- Sits between a heated glue head and its carrier plate. The heater's 230 V cores must also be joined to their supply lead here, out of reach.
- Datum: syringe axis, right positive, and the head shell's underside; sizes in mm.
- Shell: upright flat, 16.4 wide, 33 behind the axis. M5 threads on centre, 33 and 64 high. Cores leave by a 12 mm hole, 86.5 high; an M3 earth screw sits 75.5 high.
- Carrier plate: flat, 46 behind the axis, 106 wide. Two M5 screws come through it to the shell's threads.
- Supply lead: 6 mm, arriving from above, 24 right and 40 behind the axis. Its rubber bush needs an 8.2 mm hole in a 3 mm wall.
- Load: 35 N on the syringe axis.
- The heater inside the shell reaches 200 C.
- 300 a year.

There are 13 mm between shell and plate, enough to make the spacer itself the terminal box. It is one block of 6061, 44 x 77 mm, milled, and anodised except on its two large faces.

A pocket of 38 x 28 mm opens toward the carrier plate, which becomes its lid. It is 11 mm deep, over a 2 mm floor. A 12 x 22 mm slot in the floor takes in both the cores' hole and the earth screw, and the shell's 16.4 mm flat closes it all round. No live joint can be touched until the head is unbolted.

The box takes its earth through the faces that clamp it. Anodised all over, between an anodised shell and carrier plate, it would have no sure earth: the M5 screws pass through it with clearance, and a chafed core could make it live. So its two 44 x 77 mm faces are masked and stay bare metal. The shell's designer is asked to keep the shell's flat free of anodising too, and the plate's designer a 46 x 79 mm patch where the block lies; the earth is sure only with both. Block and plate must then each measure no more than 0.1 ohm to the earth screw.

The block reaches 32 mm to the right but only 12 mm to the left, because the lead enters at 24 mm. The top wall is 3 mm thick for the bush.

Below the pocket the block is solid round the M5 screws. At the carrier plate, 35 N at 46 mm is 1.6 N m, or 52 N across screws 31 mm apart.

The part in FreeCAD (millimetres):

```python
"""Head spacer."""

import FreeCAD as App
import Part
from FreeCAD import Vector

CLEAR = {2.5: 2.9, 3: 3.4, 4: 4.5, 5: 5.5, 8: 9}
PLATE_Y = 295
HEAD_Y = 249
SHELL_FLAT = 33
SHELL_SCREWS_H = (33, 64)
LEADS_D = 12
TERMINALS_X, TERMINALS_H, TERMINALS_WALL, TERMINALS_FLOOR, ENTRY, ENTRY_D = (-12, 32), (68, 102), 3, 2, (24, 40), 8.2
DOWN = Vector(0, 0, -1)
BACK = Vector(0, 1, 0)


def block(x0, x1, y0, y1, z0, z1):
    return Part.makeBox(x1 - x0, y1 - y0, z1 - z0, Vector(x0, y0, z0))


def window(y, point, w, h, r, depth):
    """A rounded opening, from y towards the back."""
    x, z = point
    shape = block(x - w / 2, x + w / 2, y, y + depth, z - h / 2, z + h / 2)
    return shape.makeFillet(r, [e for e in shape.Edges if e.BoundBox.YLength > depth / 2])


PLATE_FRONT = PLATE_Y - HEAD_Y
TERMINALS_MID = (sum(TERMINALS_X) / 2, sum(TERMINALS_H) / 2)
TERMINALS_ROOM = [high - low - 2 * TERMINALS_WALL for low, high in (TERMINALS_X, TERMINALS_H)]
TERMINALS_SLOT, TERMINALS_SLOT_H = (LEADS_D, 22), 82  # over the leads' hole and the earth screw


def make_head_spacer():
    """Also the head's terminal box: the shell's flat shuts its slot, and the head plate is its lid."""
    spacer = block(*TERMINALS_X, SHELL_FLAT, PLATE_FRONT, SHELL_SCREWS_H[0] - 8, TERMINALS_H[1])  # front and back are masked from anodising, to carry the earth
    spacer = spacer.cut(window(SHELL_FLAT + TERMINALS_FLOOR, TERMINALS_MID, *TERMINALS_ROOM, 3.5, PLATE_FRONT))
    spacer = spacer.cut(window(SHELL_FLAT, (0, TERMINALS_SLOT_H), *TERMINALS_SLOT, 3.5, TERMINALS_FLOOR))
    spacer = spacer.cut(Part.makeCylinder(ENTRY_D / 2, 2 * TERMINALS_WALL, Vector(*ENTRY, TERMINALS_H[1]), DOWN))
    for h in SHELL_SCREWS_H:
        spacer = spacer.cut(Part.makeCylinder(CLEAR[5] / 2, PLATE_FRONT - SHELL_FLAT, Vector(0, SHELL_FLAT, h), BACK))
    return spacer.removeSplitter()


result = make_head_spacer()
Part.show(result)
```
